This body holds a small stepper motor on the end of a gearhead and must come off without disturbing the gearhead. Take the gearhead's end face as zero. Its socket is 16 mm across and 4.3 mm deep, with radial M1.6 clearance holes at 20° and 160°, 2 mm inside. A laminated steel stator, 20 mm across, sits from 2.5 to 8.5 mm, with coils 17.4 mm across reaching 1.2 mm beyond each end. The front bearing, 2 × 5 × 2.5 mm, starts 1.5 mm inside the socket. An end cap closes the motor at 11.5 mm, with screws on a 19 mm square. It holds the rear bearing, and centres by a 19.97 mm pilot that enters the body's 20 mm bore by 1 mm. A 1.8 mm lead leaves at 180°, 9.4 mm up, into an 8 mm cable boot centred 7 mm up; no pull on the boot may reach the winding. About square to the lead, a spool turns 15.5 mm from the axis. Vacuum, −70 °C; 40 a year.

Cold decides the material. On 20 mm, aluminium would shrink onto the steel stator by about 0.02 mm at −70 °C; titanium grade 2 differs by only 0.006 mm and suits the bearing as well.

A 15.98 mm pilot slides into the socket. Its two radial M1.6 threads are not opposite each other, so the motor fits one way round and draws straight off. Behind it a 3 mm flange carries four ears with M1.6 threads for the cap's screws, which run outside the 23 mm shell. The shell keeps 1.5 mm of wall round the stator and stays clear of the spool.

The lead leaves through a 2.4 mm hole, countersunk to 3 mm to take the sharp edge off its mouth. The cone opens outward, so against a pull only the bond holds the potting. A 4 mm wide tongue reaches out to 18.6 mm under the boot, with two holes for lacing. It takes the cable's pull.

Stator bore and bearing seat are turned in one chucking, so rotor and stator run true. Ears and tongue are milled, and the cross holes drilled in a jig.

The part in build123d (millimetres):

```python
"""Motor body. Titanium, to grow as the stator and the bearings do. With two screws out it draws straight off the gearhead.
The gearhead's end face, the brief's zero, is at Z 35.5 here; the motor stands on it toward +Z."""

import math
from build123d import *

def polar(r, angle, centre=(0, 0)):
    return (centre[0] + r * math.cos(math.radians(angle)), centre[1] + r * math.sin(math.radians(angle)))


def bearing_to(a, b):
    return math.degrees(math.atan2(b[1] - a[1], b[0] - a[0]))


def meet(a, ra, b, rb, side):
    """The point ra from a and rb from b, left (1) or right (-1) of the line from a to b."""
    d = math.dist(a, b)
    return polar(ra, bearing_to(a, b) + side * math.degrees(math.acos((ra * ra + d * d - rb * rb) / (2 * ra * d))), a)


def blend(a, b, r):
    """The hollow of radius r between two rounds (x, y, radius) that follow each other in an outline."""
    return (*meet(a[:2], a[2] + r, b[:2], b[2] + r, -1), -r)


def square(centre, half):
    return [(centre[0] + i * half, centre[1] + j * half) for i, j in ((1, 1), (-1, 1), (-1, -1), (1, -1))]


TAP_DRILL = {1.6: 1.25, 2: 1.6, 3: 2.5, 4: 3.3}
FLOAT = 0.02
LEAD_IN = 0.3
HEAD_END = 35.5
MOTOR_NOSE_D, MOTOR_NOSE = 16, 31.5  # a plain pilot in the gearhead
NOSE_SCREW_ANGLES = (20, 160)
NOSE_SCREW_Z = 33.5
NOSE_TAP = 3.3
NOSE_DRILL = 4
MOTOR_D = 23
MOTOR_RING = 38.5
MOTOR_END = 47
MOTOR_CAP_D = 24.4
MOTOR_EAR_AT = 9.5
MOTOR_EAR_R = 1.9
MOTOR_EAR_BLEND = 1.7
MOTOR_SCREWS = square((0, 0), MOTOR_EAR_AT)
STATOR_D = 20
STATOR = (38, 44)
COIL_D = 17.4
MOTOR_SEAT_D = 5.01
MOTOR_BEARING_W = 2.5
MOTOR_BEARINGS = (34, 43.7)
MOTOR_LIP_D = 4.2
MOTOR_LEAD_Z = 44.9
MOTOR_LEAD_D = 2.4
MOTOR_LEAD_SINK = 3
TONGUE_W, TONGUE_END, TONGUE_R, TONGUE_TIES, TONGUE_Z = 4, 18.6, 0.8, (14.4, 16.6), (HEAD_END + MOTOR_RING) / 2
LACING_HOLE = 1.3
LOW = (Align.CENTER, Align.CENTER, Align.MIN)
CUT = Mode.SUBTRACT


def outline(rounds):
    """The face inside a band laid anticlockwise round (x, y, radius)."""
    normals = [bearing_to(a, b) - math.degrees(math.acos(round((a[2] - b[2]) / math.dist(a[:2], b[:2]), 10)))
               for a, b in zip(rounds, rounds[1:] + rounds[:1])]
    with BuildSketch() as sketch:
        with BuildLine():
            for k, (x, y, r) in enumerate(rounds):
                come, go, after = normals[k - 1], normals[k], rounds[(k + 1) % len(rounds)]
                sweep = (go - come) % 360 if r > 0 else -((come - go) % 360)
                if r:
                    ThreePointArc(*[polar(r, come + sweep * f, (x, y)) for f in (0, 0.5, 1)])
                start, end = polar(r, go, (x, y)), polar(after[2], go, after)
                if math.dist(start, end) > 1e-5:
                    Line(start, end)
        make_face()
    return sketch.sketch.face()


def slab(rounds, z0, z1, mode=Mode.ADD, plane=Plane.XY):
    extrude(plane.offset(z0) * outline(rounds), amount=z1 - z0, dir=plane.z_dir, mode=mode)


def half_section(points):
    with BuildSketch(Plane.XZ) as sketch:
        with BuildLine():
            Polyline(*[(d / 2, z) for d, z in points], close=True)
        make_face()
    return sketch.sketch


def turned(points, at=(0, 0), mode=Mode.ADD):
    """Revolves a half section of (diameter, z) about an upright through at."""
    revolve(Pos(*at) * half_section(points), Axis((*at, 0), (0, 0, 1)), mode=mode)


def rod(d, z0, z1, at=((0, 0),), mode=Mode.ADD, plane=Plane.XY):
    with Locations(*[plane.location * Pos(*p, min(z0, z1)) for p in at]):
        Cylinder(d / 2, abs(z1 - z0), align=LOW, mode=mode)


def holes(d, z0, z1, at=((0, 0),), plane=Plane.XY):
    rod(d, z0, z1, at, CUT, plane)


def blind_threads(d, face, tap, drill, at, plane=Plane.XY):
    """Tapped holes that go down from the level face."""
    holes(d, face, face - tap, at, plane)
    holes(TAP_DRILL[d], face, face - drill, at, plane)


def radial(angle):
    """The plane whose normal points out from the Z axis at that angle; its second coordinate is Z."""
    return Plane(origin=(0, 0, 0), x_dir=(*polar(1, angle + 90), 0), z_dir=(*polar(1, angle), 0))


FROM_BELOW = Plane.XZ  # (X, Z), looking along +Y
FROM_LEFT = Plane(origin=(0, 0, 0), x_dir=(0, -1, 0), z_dir=(-1, 0, 0))  # (-Y, Z)
MOTOR_DISC = (0, 0, MOTOR_CAP_D / 2)
MOTOR_EARS = [r for at in MOTOR_SCREWS for ear in [(*at, MOTOR_EAR_R)]
              for r in (MOTOR_DISC, blend(MOTOR_DISC, ear, MOTOR_EAR_BLEND), ear, blend(ear, MOTOR_DISC, MOTOR_EAR_BLEND))]
TONGUE_ROOT = TONGUE_W / 2 + MOTOR_EAR_BLEND
TONGUE_SIDE = [(-math.sqrt((MOTOR_CAP_D / 2 + MOTOR_EAR_BLEND) ** 2 - TONGUE_ROOT ** 2), TONGUE_ROOT, -MOTOR_EAR_BLEND),
               (TONGUE_R - TONGUE_END, TONGUE_W / 2 - TONGUE_R, TONGUE_R)]
MOTOR_FLANGE = [*MOTOR_EARS[:8], MOTOR_DISC, *TONGUE_SIDE, *[(x, -y, r) for x, y, r in reversed(TONGUE_SIDE)], *MOTOR_EARS[8:]]
COIL_ROOM_D, COIL_ROOM = COIL_D + 0.6, MOTOR_BEARINGS[0] + MOTOR_BEARING_W
MOTOR_PILOT = [(MOTOR_NOSE_D - FLOAT - 2 * LEAD_IN, MOTOR_NOSE), (MOTOR_NOSE_D - FLOAT, MOTOR_NOSE + LEAD_IN), (MOTOR_NOSE_D - FLOAT, HEAD_END)]
MOTOR_INSIDE = [(STATOR_D + 2 * LEAD_IN, MOTOR_END), (STATOR_D, MOTOR_END - LEAD_IN), (STATOR_D, STATOR[0]), (COIL_ROOM_D, STATOR[0]),
                (COIL_ROOM_D, COIL_ROOM), (MOTOR_SEAT_D, COIL_ROOM), (MOTOR_SEAT_D, MOTOR_BEARINGS[0]), (MOTOR_LIP_D, MOTOR_BEARINGS[0]),
                (MOTOR_LIP_D, MOTOR_NOSE)]


def lead_hole(mode):
    """Through the motor's shell, countersunk outside."""
    rod(MOTOR_LEAD_D, 0, MOTOR_D / 2, [(0, MOTOR_LEAD_Z)], mode, FROM_LEFT)
    sink = (MOTOR_LEAD_SINK - MOTOR_LEAD_D) / 2
    with Locations(FROM_LEFT.location * Pos(0, MOTOR_LEAD_Z, MOTOR_D / 2 - sink)):
        Cone(MOTOR_LEAD_D / 2, MOTOR_LEAD_SINK / 2, sink, align=LOW, mode=mode)


with BuildPart() as part:
    turned([(0, MOTOR_NOSE), *MOTOR_PILOT, (0, HEAD_END)])
    slab(MOTOR_FLANGE, HEAD_END, MOTOR_RING)
    rod(MOTOR_D, MOTOR_RING, MOTOR_END)
    turned([(0, MOTOR_END), *MOTOR_INSIDE, (0, MOTOR_NOSE)], mode=CUT)
    holes(1.6, HEAD_END, MOTOR_RING, MOTOR_SCREWS)
    lead_hole(CUT)
    holes(LACING_HOLE, -TONGUE_W, TONGUE_W, [(-x, TONGUE_Z) for x in TONGUE_TIES], FROM_BELOW)
    for angle in NOSE_SCREW_ANGLES:
        blind_threads(1.6, MOTOR_NOSE_D / 2, NOSE_TAP, NOSE_DRILL, [(0, NOSE_SCREW_Z)], radial(angle))

result = part.part
```
